One crank of a claw turns on a fixed post instead of a servo. The post is a stepped screw, clamped to the base plate by a nut below; your part is what the screw clamps against the plate.

The seat on top must be 3 mm above the plate. The screw's 3.96 mm shoulder lands there, its edge broken by 0.1 mm, and a 7 mm washer lies round it. Below the shoulder the screw is 3.05 mm in diameter. The nut clamps with about 670 N.

At full load the crank pushes sideways with about 185 N, 4.9 mm above the plate. The post mustn't rock, or the gears lose their mesh. Screw and spacer should come to assembly as one piece, with the crank and the washer already between them; neither passes the spacer, so it is pressed on last. Dry indoor use; 20,000 a year.

The shoulder lands on a very narrow ring, and that settles the material. Between the broken edges it runs from about 3.2 to 3.8 mm in diameter, some 2.9 mm². The clamp force makes 670 / 2.9 = 230 MPa there, close to the yield of common aluminium alloys. So the spacer is turned from free-cutting steel and zinc plated outside the bore.

For the same reason the bore's mouth is broken by only 0.1 mm. A normal chamfer would eat most of the seat.

The foot is 9 mm across, against rocking. The side load tips the post with 185 × 4.9 = 900 N mm. On the foot's 4.2 mm radius inside its chamfer, 215 N of clamp holds that down, a third of what the nut gives.

The reamed bore is 3.03 mm, 0.02 mm under the screw's shank, so the two stay together. That is a heavy press at this size: it takes about 1 kN and yields the steel next to the bore a little, which the thick wall stands. Length is 3 mm, faced square.

CAD program (CadQuery, mm):

```python
"""Idler spacer. The idler screw's shoulder bears on its top, so that mouth is only broken."""

import cadquery as cq

EDGE = 0.3  # lead-in chamfers
IDLER_HOLE = 3.1
SHANK_PLAY = 0.05
SHANK_D = IDLER_HOLE - SHANK_PLAY
PIN_EDGE = 0.1  # small, to leave the screw's shoulder a seat
IDLER_SPACER_D, IDLER_SPACER_LENGTH = 9, 3  # clamped to the base
IDLER_SPACER_BORE = SHANK_D - 0.02  # pressed on the idler screw

result = (
    cq.Workplane("XY")
    .circle(IDLER_SPACER_D / 2)
    .extrude(IDLER_SPACER_LENGTH)
    .faces("<Z or >Z")
    .edges()
    .chamfer(EDGE)
    .faces(">Z")
    .workplane(origin=(0, 0, IDLER_SPACER_LENGTH))
    .hole(IDLER_SPACER_BORE)
    .edges("%CIRCLE")
    .edges(cq.selectors.RadiusNthSelector(0))
    .chamfer(PIN_EDGE)
)
```
